- Fills the gap between a lift's guide plate and the inner wall of its column, so that the guides run without play.
- The gap is 0.5 mm nominal. The fitter tries shims until it is right, from above, with the plate already in the column.
- Datum: the column's top edge, on the wall's centreline.
- The guide plate is 92 mm wide and reaches 257 mm down.
- M6 screws pass through at 34 mm either side, 21, 106, 186 and 240 mm down.
- The wall's inner flat is 98 mm wide, less 1.7 mm at each end for a corner radius of 4 mm; beyond it the column's corners are solid.
- 25 mm above the column's top stays free in use.
- The screws clamp it; there is no sliding once fitted. Eight a year.

The shim has to go into a half-millimetre slot 257 mm deep, line up with eight holes it can't be seen through, and come out again. The shape follows from that.

I laser-cut it from stainless 304, in a set of five: 0.05, 0.1, 0.2, 0.3 and 0.5 mm. From 0.2 mm up it is stiff enough to push, and it won't rust between two aluminium faces. It covers nearly the whole 92 × 257 mm of the plate, so the clamped joint is backed at every screw.

A 0.5 mm shim alone would fill the nominal gap and leave the fitter nothing else to try. Singly or laid together, the five fill gaps from 0.2 to 1.15 mm in steps of 0.05 mm. The thickest choice that still goes in leaves less than 0.05 mm, which the screws draw up. The two thinnest are too limp to push alone, and go in laid against a thicker one. Each fitting gets its own set, so eight a year take 40 shims.

At the top is a tab 112 mm wide and 12 mm high. Its ears are wider than the 94.7 mm flat, so they come to rest on the column's solid corners and the shim hangs at the right depth. The same tab is what the fitter pulls it out by.

The lower corners are cut back by 4 mm over 8 mm, so it finds the slot. The holes are 8 mm for M6 screws, which forgives 1 mm of misplacement.

CAD program (CadQuery, mm):

```python
"""Guide shim. Hangs by its tab with the holes in line, and is pulled out by it for another try. The origin is at the middle of its lower end and y runs up; the column's top edge is at y = 257."""

import cadquery as cq

LIFT_BUFFER = (15, 8, 4, 6)
COLUMN_TOP = 1146
LIFT_RANGE = (-110, 490)
STAGE_Z = 391
GUIDE_SHIM = 0.5  # nominal; shims are picked to fill the gap
SHIM_SET = (0.05, 0.1, 0.2, 0.3, GUIDE_SHIM)  # used singly or laid together
GUIDE_PLATE = (92, 20)
GUIDE_PLATE_Z = STAGE_Z + LIFT_RANGE[1] + LIFT_BUFFER[1]
GUIDE_SCREW_Y, COLLAR_SCREW_Z, GUIDE_SCREW_ZS = 34, 906, (960, 1040, 1125)
SHIM_TAB = (112, 12)
SHIM_NOSE = 8
SIDES = (-1, 1)


def mirrored(half):
    """The corners of an outline that is the same on both sides of x = 0."""
    return [*half, *[(-x, y) for x, y in half[::-1]]]


GUIDE_HOLES = [(s * GUIDE_SCREW_Y, z - GUIDE_PLATE_Z) for s in SIDES for z in (COLLAR_SCREW_Z, *GUIDE_SCREW_ZS)]


def make_guide_shim(thick):
    half, long, (tab, tab_h) = GUIDE_PLATE[0] / 2, COLUMN_TOP - GUIDE_PLATE_Z, SHIM_TAB

    def under_tab(edge):
        """Whether an edge is in the inner corner between plate and tab."""
        c = edge.Center()
        return abs(abs(c.x) - half) < 0.01 and abs(c.y - long) < 0.01

    corners = mirrored([(half - SHIM_NOSE / 2, 0), (half, SHIM_NOSE), (half, long), (tab / 2, long), (tab / 2, long + tab_h)])
    holes = cq.Workplane("XY").pushPoints(GUIDE_HOLES).circle(4).extrude(thick)
    return (
        cq.Workplane("XY")
        .polyline(corners)
        .close()
        .extrude(thick)
        .edges("|Z")
        .filter(lambda e: not under_tab(e))
        .fillet(2)
        .edges("|Z")
        .filter(under_tab)
        .fillet(1)
        .cut(holes)
    )


shims = {thick: make_guide_shim(thick) for thick in SHIM_SET}

result = shims[GUIDE_SHIM]  # the one that fills the nominal gap
```
